A generator is lifted by a handle on its thin top cover. We need the piece under the cover that passes the lift to two posts on the cold plate.

- Datum: midway between the posts, at the cover's underside; x sideways, z up, mm.
- The handle's M6 screws come down at x -78, -13.5, 37.5 and 102, in one row, and may enter by 14.
- Lift: 380 N upward at x 12.
- Posts: x ±194, 62 high, tops at z -20, bored for M6 screws into the plate. Nothing may stand above z 0.
- Room: the case's side flanges leave 413 between them.
- A cover switch hangs on the front, 10 ahead of the screw row, on M3 screws at (-56.1, -4.85) and (-33.9, -15.15).
- Quantity: 400 a year.

This is a beam on two supports, 388 mm apart, with threads in it. Square 6061-T6 stock, 20 x 20 mm, fills the height between posts and cover and needs only sawing, drilling, counterboring and tapping.

The highest moment is 380 × 206 × 182 / 388 = 36,700 N·mm. I take it at a tapped hole, though the holes lie a little to the side. There 14 mm of width remains, with a section modulus of 14 × 20² / 6 = 933 mm³, so the stress is 39 MPa. The alloy yields at about 240 MPa.

The M6 threads are 14 mm deep and their drill holes 17 mm, which leaves 3 mm below. At the posts, 11 mm counterbores, 12 mm deep, keep the screw heads 6 mm below the cover. An M6 x 80 screw then passes 8 mm of bar and 62 mm of post and has 10 mm left for the plate.

At 406 mm long, the bar clears each flange by 3.5 mm. Two M3 threads in the front face hold the switch.

The part in CadQuery (millimetres):

```python
"""Hoist bar, drawn at its place in the case: the brief's datum lies at (0, 176, 150), with x sideways and z up as there."""

import cadquery as cq

PITCH = {3: 0.5, 4: 0.7, 5: 0.8, 6: 1}
CLEAR = {3: 3.4, 4: 4.5, 5: 5.5, 6: 6.6}

HEIGHT = 152
COVER_T = 2
RIM_Z = HEIGHT - COVER_T
HOIST_Y = 176
HOIST_X = [12 + x for x in (-90, -25.5, 25.5, 90)]
HOIST_BAR, POST_X, POST_SINK, SWITCH_X = (406, 20, 20), 194, 12, -45
SWITCH_AT = (SWITCH_X, HOIST_Y - HOIST_BAR[1] / 2, RIM_Z - 10)
SWITCH_TAPS = [(-11.1, 5.15), (11.1, -5.15)]


def tapped(work, points, d, depth):
    return (
        work.pushPoints(points).hole(d, depth)
        .pushPoints(points).hole(d - PITCH[d], depth + 3 * PITCH[d])
    )


bar = cq.Workplane("XY", origin=(0, HOIST_Y, RIM_Z - HOIST_BAR[2])).box(
    *HOIST_BAR, centered=(True, True, False)
)
top = bar.faces(">Z").workplane(origin=(0, HOIST_Y, RIM_Z))
bar = tapped(top, [(x, 0) for x in HOIST_X], 6, 14)
bar = bar.pushPoints([(-POST_X, 0), (POST_X, 0)]).cboreHole(CLEAR[6], 11, POST_SINK)
front = bar.faces("<Y").workplane(origin=SWITCH_AT)
bar = tapped(front, SWITCH_TAPS, 3, 8)

result = bar
```
